- One pinion for both axes of a camera head, pan and tilt: two per robot, 240 a year.
- Datum: the stepper's mounting face; z along the shaft.
- Shaft: 3 mm with a flat, ending at z = 12. The motor's wall fills z = 0 to 4.
- Pan wheel: acetal, 90 teeth, module 0.6, 20 degrees, 32.4 mm away, z = 9 to 13.
- Tilt wheel: the same teeth, 72 of them, 27 mm away, z = 9 to 12.
- Yoke: turns above the pan pinion, its underside at z = 13.
- Torque 0.025 N m, slow, both ways. It must not slip on the shaft, as position is counted in motor steps.
- No lubrication; dry, under a clear dome. It must come off for service.

Both centre distances give the same answer: 2 × 32.4 / 0.6 − 90 = 18 teeth, and 2 × 27 / 0.6 − 72 = 18. That is just enough to avoid undercut at 20 degrees.

Brass C360 runs dry against acetal and cuts cleanly. The blank is turned and reamed to 3 mm, then hobbed on that bore so the teeth run true. They are thinned by 0.06 mm for backlash.

The pinion is 8 mm long and sits from z = 4.5 to 12.5. The first 4 mm are a plain 9 mm hub with an M2 set screw, which bears on the shaft's flat and can be undone. The other 4 mm are teeth, from z = 8.5. They cover the tilt wheel's full width and 3.5 mm of the pan wheel's. At 0.025 N m the teeth carry only 4.6 N.

The part in build123d (millimetres):

```python
"""Pinion. Its z = 0 is the hub's end, 4.5 mm from the stepper's mounting face."""

import math
from dataclasses import dataclass
from build123d import *

UP = (0, 0, 1)
AFT = (1, 0, 0)
SIDES = (-1, 1)  # the two flanks of a tooth
COARSE = {2: 0.4, 3: 0.5, 4: 0.7, 5: 0.8, 6: 1}
MODULE = 0.6
PINION_TEETH = 18
BACKLASH = 0.06
PINION_HUB = 4
PINION_L = 8


@dataclass
class Holes:
    """Like holes: their mouths, the way that these face, and how the holes are made (drill, flat, ream or tap)."""
    kind: str
    d: float
    depth: float
    spots: list
    out: tuple = UP
    through: bool = True
    sink: float = 0
    fine: float = 0

    @property
    def pitch(self):
        return self.fine or COARSE[self.d]

    @property
    def core(self):
        return round(self.d - self.pitch, 2) if self.kind == "tap" else round(self.d - 0.2, 1) if self.kind == "ream" else self.d

    @property
    def core_depth(self):
        return self.depth + (1.6 * self.pitch if self.kind == "tap" and not self.through else 0)


def facing(at, out):
    """A place whose z axis points along out."""
    return Plane(origin=at, z_dir=out).location


def polar(r, angle):
    return r * math.cos(math.radians(angle)), r * math.sin(math.radians(angle))


def half_section(outside, bore=None):
    """Half the section of a round piece, from (diameter, z) along its outside and its bore; a third number rounds that corner."""
    bore = bore or [(0, outside[0][1]), (0, outside[-1][1])]
    with BuildSketch(Plane.XZ) as half:
        Polygon(*[(p[0] / 2, p[1]) for p in [*outside, *reversed(bore)]], align=None)
        for d, z, radius in (p for p in outside if len(p) == 3):
            fillet(half.vertices().sort_by_distance((d / 2, z))[0], radius)
    return half.sketch


def turned(outside, bore=None):
    with BuildPart() as piece:
        revolve(half_section(outside, bore), Axis.Z)
    return piece.part


def cut_holes(*table):
    """Cuts rows of a hole table into the piece that is being built."""
    for row in table:
        wall = [(row.d, -row.depth), *([(row.d, (row.d - row.sink) / 2), (row.sink, 0)] if row.sink else [(row.d, 0)])]
        if row.core_depth > row.depth:
            wall = [(row.core, -row.core_depth), (row.core, -row.depth), *wall]
        hole = turned(wall)
        with Locations(*[facing(spot, row.out) for spot in row.spots]):
            add(hole, mode=Mode.SUBTRACT)


def disc(d, at=(0, 0)):
    with BuildSketch() as shape:
        with Locations(at):
            Circle(d / 2)
    return shape.sketch


def tip_d(teeth):
    return MODULE * (teeth + 2)


def spur(teeth):
    """Involute teeth of 20 degrees, the first centred on +x."""
    pitch = MODULE * teeth / 2
    base, root, tip = pitch * math.cos(math.radians(20)), pitch - 1.25 * MODULE, pitch + MODULE
    involute = lambda r: math.sqrt((r / base) ** 2 - 1) - math.acos(base / r)
    half = lambda r: math.degrees((math.pi * MODULE / 2 - BACKLASH) / (2 * pitch) + involute(pitch) - involute(max(r, base)))
    start, edges = max(base, root), []
    for middle in (360 * k / teeth for k in range(teeth)):
        for s in SIDES:
            edges.append(Edge.make_three_point_arc(*[polar(r, middle + s * half(r)) for r in (start, pitch, tip)]))
            if root < base:
                edges.append(Edge.make_line(*[polar(r, middle + s * half(r)) for r in (root, base)]))
        edges.append(Edge.make_three_point_arc(*[polar(tip, middle + s * half(tip)) for s in (-1, 0, 1)]))
        edges.append(Edge.make_line(polar(root, middle + half(root)), polar(root, middle + 360 / teeth - half(root))))
    return Face(Wire(edges))


PINION = ([(9, 0), (9, PINION_HUB), (tip_d(PINION_TEETH), PINION_HUB), (tip_d(PINION_TEETH), PINION_L)], [(3, 0), (3, PINION_L)])
PINION_HOLES = [Holes("tap", 2, 4, [(4.5, 0, PINION_HUB / 2)], AFT)]

with BuildPart() as pinion:
    extrude(disc(PINION[0][0][0]), PINION_HUB)
    extrude(Pos(0, 0, PINION_HUB) * spur(PINION_TEETH), PINION_L - PINION_HUB, UP)
    Hole(1.5)
    cut_holes(*PINION_HOLES)

result = pinion.part
```
